This is the main piece of a hand-worked water hose coupling. A 45.5 mm adapter enters its mouth and two cam levers pull it onto a gasket. Distances run from the mouth, and from the axis.

- Gasket: 49.2 x 34.5 x 6.35 mm, front face at 35.25 mm; changed by hand.
- Lever pins: 5.9 mm, at 20 mm, 29.5 mm off axis, on opposite sides; the knurled end is 6.1 mm.
- Levers: 10 mm wide; their cams pass through the wall between 10.8 and 31.6 mm.
- Lever stops: at 34 mm, 31 mm off axis (610 N), and at 9.7 mm, 30.5 mm off axis (950 N).
- Locking wire: 2 mm, at 18 mm, 37.3 mm off axis.
- Hose: 32 mm bore, clamped; water way at least 20 mm.
- Load: 6.8 bar, plus 1,450 N per pin, 40° outward from the axis, toward the mouth.
- Room: 115 mm long, through a 95 mm hole.
- Greasy water, outdoors. Plastic over 6.5 mm thick gets voids. 50,000 a year.

Wet use, many interfaces and 50,000 a year point to one injection moulding, in polypropylene with 30% glass. The bore is 46.4 mm at the mouth, which leaves draft for the core, and 46.0 mm from 20 mm in.

The gasket sits in a 49.4 mm recess, 6.5 mm wide. That is an undercut, so it is turned after moulding. It leaves 3.8 mm of wall under the 57 mm band, and its root, rounded to 1.2 mm, is the weak spot to test.

Pairs of ears carry the pins. Each is 9.3 mm thick, so a hole bears 725 / (5.93 x 9.3) = 13 MPa. Pockets beside the pin lessen the risk of voids. The holes are reamed to 5.93 mm, so that only the knurl bites.

Bridges between the ears form the lever stops. The front one bears about 60 MPa and may dent.

Two 34.3 mm barbs on a 31.4 mm shank grip the hose round a 24 mm water way.

The model, in CadQuery:

```python
"""Body: its axis is X, with the mouth at x = 0 and the hose tail toward -X; the pins stand along Z."""

from math import cos, radians, sin, tan
import cadquery as cq

LENGTH, SOCKET_LENGTH = 101, 45.8
BORE, MOUTH_D = 46, 46.4  # cam and groove socket to A-A-59326, for the 45.5 adapter; its outer half keeps the core's draft
RIM_D, WAIST_D, RIM_WIDTH, BAND_FRONT = 57, 53, 8.5, 34
STEP = (RIM_D - WAIST_D) / 2
EDGE_R, MOUTH_CHAMFER = 1, 0.6
BACK_RISE, BACK_R = 2, 1.5  # the back of the socket is a cone that stiffens the gasket's seat
SHANK_D, BARB_D, TIP_D = 31.4, 34.3, 31  # for hose of 32 mm bore
BARBS, BARB_LENGTH, BARB_BACK = (63, 92.5), 9.5, 0.2
TAIL_BORE = 24
DEPTH = 41.6  # to the gasket's seat
RECESS_D, RECESS_WIDTH, RECESS_R = 49.4, 6.5, 1.2
RIB_IN, RIB_OUT = 18, 20.8  # from the axis
SPRUE_X, SPRUE_D, SPRUE_STUB = -40, 4.5, 0.05  # under the band and 0.8 as thick as it, to pack it; trimmed flush
DRAFT, CORE_DRAFT = 1.5, 0.6
TAPER_END = MOUTH_CHAMFER + (MOUTH_D - BORE) / 2 / tan(radians(CORE_DRAFT))
PIVOT_X, PIVOT_Y = -20, 29.5
EAR_BACK, EAR_FRONT, EAR_TIP, EAR_ROOT, EAR_SHOULDER, EAR_REACH = -34.5, -6.5, 7, 19, 30, 40
EAR_TOP, EAR_GAP, EAR_R = 14.6, 10.4, 0.6
EAR_POCKETS = ((-28, 7), (-12.8, 5.4))  # middle and width of each
EAR_POCKET_Z, EAR_POCKET_HEIGHT, EAR_POCKET_FLOOR = 10.5, 2.5, 23.5
BLEND_R, BLEND_ARC = 2.5, 54  # from the back of the ears into the band
WINDOW, WINDOW_R = (-32.8, -10.4), 1.5
PIN_HOLE, PIN_SINK = 5.93, 6.5  # reamed: the pin's plain shank is a push fit, and only its knurl bites
CLIP_HOLE, CLIP_X, CLIP_Y, SPOT_D, SPOT_DEPTH = 3, -18, 37.3, 7, 0.6
MARK_D, MARK_DEPTH, MARK_PITCH, MARK_Y, TAIL_MARK = 4.6, 0.2, 15, 25.6, -56.5  # ejector marks
BACK = 11
NECK = 15.5
NECK_LENGTH, NECK_ANGLE = 11.5, 19.5
HEEL = 2.5
HEEL_END = 15
SHUT, OPEN = -4, 125  # shut, the tip clears a hose and clamp of 52 across; open, cam and nib are out of the bore
REAR_STOP, FRONT_STOP, STOP_LEAN = 4, 3, 0.5  # the arm's stops bridge the ears at both ends of the window


def polar(r, angle):
    return cq.Vector(r * cos(radians(angle)), r * sin(radians(angle)))


def lean(height, angle):
    return height * tan(radians(angle))


def on_neck(along):
    """The place on the back of the arm's neck, so far from the nib."""
    return cq.Vector(NECK, BACK) - polar(NECK_LENGTH - along, NECK_ANGLE)


def on_body(angle, at):
    """Where a place on the lever at +Y, measured from its pivot with the handle along X, lies on the body, when the lever is open by that angle."""
    turned = polar(at.x, angle) + polar(at.y, angle + 90)
    return cq.Vector(PIVOT_X - turned.x, PIVOT_Y + turned.y)


def ear_gap():
    """The room between a pair of ears, which widens outward."""
    return (
        cq.Workplane("ZX", origin=((EAR_BACK + EAR_FRONT) / 2, EAR_ROOT, 0))
        .rect(EAR_GAP, EAR_FRONT - EAR_BACK + 2 * BLEND_R)
        .extrude(2 * EAR_REACH, taper=-CORE_DRAFT)
    )


def ear_pockets():
    """The pockets of one ear, which open outward like the gap."""
    pockets = cq.Workplane("XZ", origin=(0, EAR_REACH, 0))
    for x, width in EAR_POCKETS:
        pockets = pockets.moveTo(x, EAR_POCKET_Z).slot2D(width, EAR_POCKET_HEIGHT)
    return pockets.extrude(EAR_REACH - EAR_POCKET_FLOOR, taper=CORE_DRAFT)


def four_ears():
    rim = RIM_D / 2
    # each face of the stops lies against the arm at one end of its swing
    rear_in = on_body(SHUT, cq.Vector(HEEL_END - REAR_STOP, HEEL))
    rear_out = on_body(SHUT, cq.Vector(HEEL_END, HEEL))
    front_in, front_out = on_body(OPEN, on_neck(0)), on_body(OPEN, on_neck(FRONT_STOP))
    stops = (
        cq.Workplane("XY")
        .polyline([(rear_in.x, EAR_ROOT), (rear_in.x, rear_in.y), (rear_out.x, rear_out.y),
                   (rear_out.x - STOP_LEAN, EAR_ROOT)])
        .close()
        .polyline([(front_in.x, EAR_ROOT), (EAR_FRONT, EAR_ROOT), (EAR_FRONT - STOP_LEAN, EAR_SHOULDER),
                   (front_out.x, front_out.y), (front_in.x, front_in.y)])
        .close()
        .extrude(EAR_TOP)
    )

    outline = (
        cq.Sketch()
        .polygon([(EAR_FRONT, EAR_ROOT), (EAR_FRONT, EAR_SHOULDER), (PIVOT_X + EAR_TIP / 2, EAR_REACH),
                  (PIVOT_X - EAR_TIP / 2, EAR_REACH), (EAR_BACK, EAR_SHOULDER), (EAR_BACK, EAR_ROOT),
                  (EAR_FRONT, EAR_ROOT)])
        .vertices("not <Y")
        .fillet(2 * EDGE_R)
    )
    blend = (
        cq.Sketch()
        .polygon([(0, 0), (0, -BLEND_R - 1), (BLEND_R + 1, -BLEND_R - 1), (BLEND_R + 1, -1), (BLEND_R, -1), (0, 0)])
        .circle(BLEND_R, mode="s")
    )
    return (
        cq.Workplane("XY")
        .placeSketch(outline)
        .extrude(EAR_TOP, taper=DRAFT)
        .faces(">Z").edges().fillet(EAR_R)
        .copyWorkplane(cq.Workplane("XY", origin=(0, 0, EAR_TOP)))
        .pushPoints([(CLIP_X, CLIP_Y)])
        .cboreHole(CLIP_HOLE, SPOT_D, SPOT_DEPTH)
        .cut(ear_gap())
        .cut(ear_pockets())
        .union(stops.intersect(ear_gap()))
        .union(
            cq.Workplane("XY", origin=(-BAND_FRONT - BLEND_R, rim + BLEND_R, 0))
            .placeSketch(blend)
            .revolve(BLEND_ARC / 2, (0, -rim - BLEND_R, 0), (1, -rim - BLEND_R, 0))
        )
        .mirror("XY", union=True)
        .mirror("XZ", union=True)
    )


def body_shell():
    """The outside of the body with its windows, before the bores are taken out."""
    rim, shank, barb = RIM_D / 2, SHANK_D / 2, BARB_D / 2
    rib_y = (RIB_IN + RIB_OUT) / 2
    ribs = (
        cq.Workplane("XY", origin=(0, 0, EAR_TOP + 0.5))
        .pushPoints([(0, -rib_y), (0, rib_y)])
        .rect(LENGTH, RIB_OUT - RIB_IN)
        .extrude(rim - EAR_TOP, taper=DRAFT)
    )
    waist = (  # what is taken out between rim and band, but for the four ribs
        cq.Workplane("XY")
        .polyline([(-BAND_FRONT - STEP, rim + STEP), (-BAND_FRONT + STEP, rim - STEP),
                   (-RIM_WIDTH - STEP, rim - STEP), (-RIM_WIDTH + STEP, rim + STEP)])
        .close()
        .revolve(360, (0, 0, 0), (1, 0, 0))
        .cut(ribs)
        .cut(ribs.mirror("XY"))
    )

    section = (
        cq.Sketch()
        .polygon([(0, 0), (0, rim), (-SOCKET_LENGTH, rim),
                  (-SOCKET_LENGTH - BACK_RISE, shank), (BARB_BACK - BARBS[0], shank), (-BARBS[0], barb),
                  (-BARBS[0] - BARB_LENGTH, shank), (BARB_BACK - BARBS[1], shank), (-BARBS[1], barb),
                  (-LENGTH, TIP_D / 2), (-LENGTH, 0), (0, 0)])
        .vertices(">Y")
        .fillet(EDGE_R)
        .reset()
        .vertices(cq.selectors.NearestToPointSelector((-SOCKET_LENGTH - BACK_RISE, shank, 0)))
        .fillet(BACK_R)
    )

    # the window is drawn at its wide outer end and narrows inward
    spread = lean(rim, CORE_DRAFT)
    opening = (
        cq.Sketch()
        .rect(WINDOW[1] - WINDOW[0] + 2 * spread, EAR_GAP + 2 * spread)
        .vertices("<X")
        .fillet(WINDOW_R + spread)
    )
    window = (
        cq.Workplane("XZ", origin=(sum(WINDOW) / 2, EAR_ROOT + rim, 0))
        .placeSketch(opening)
        .extrude(rim, taper=CORE_DRAFT)
    )

    ear_marks = (
        cq.Workplane("XY", origin=(PIVOT_X, 0, EAR_TOP))
        .rarray(MARK_PITCH, 2 * MARK_Y, 2, 2)
        .circle(MARK_D / 2)
        .extrude(MARK_DEPTH, both=True)
    )
    tail_mark = (
        cq.Workplane("XY", origin=(TAIL_MARK, 0, shank))
        .circle(MARK_D / 2)
        .extrude(1.5 * MARK_DEPTH, both=True)
    )
    sprue = (
        cq.Workplane("XY", origin=(SPRUE_X, 0, -rim - SPRUE_STUB))
        .circle(SPRUE_D / 2)
        .extrude(STEP)
    )
    return (
        cq.Workplane("XY")
        .placeSketch(section)
        .revolve(360, (0, 0, 0), (1, 0, 0))
        .cut(waist)
        .union(four_ears())
        .cut(window)
        .cut(window.mirror("XZ"))
        .cut(ear_marks)
        .cut(tail_mark)
        .union(sprue)
    )


mouth, bore, recess, tail = MOUTH_D / 2, BORE / 2, RECESS_D / 2, TAIL_BORE / 2
room = (
    cq.Sketch()
    .polygon([(0, 0), (0, mouth + MOUTH_CHAMFER), (-MOUTH_CHAMFER, mouth), (-TAPER_END, bore),
              (RECESS_WIDTH - DEPTH, bore), (RECESS_WIDTH - DEPTH, recess), (-DEPTH, recess), (-DEPTH, tail),
              (-LENGTH, tail + lean(LENGTH - DEPTH, CORE_DRAFT)), (-LENGTH, 0), (0, 0)])
    .vertices(cq.selectors.NearestToPointSelector((-DEPTH, recess, 0)))
    .fillet(RECESS_R)
)
body = (
    body_shell()
    .cut(cq.Workplane("XY").placeSketch(room).revolve(360, (0, 0, 0), (1, 0, 0)))
    .copyWorkplane(cq.Workplane("XY", origin=(0, 0, EAR_TOP)))
    .pushPoints([(PIVOT_X, PIVOT_Y), (PIVOT_X, -PIVOT_Y)])
    .cskHole(PIN_HOLE, PIN_SINK, 90)
)

result = body
```
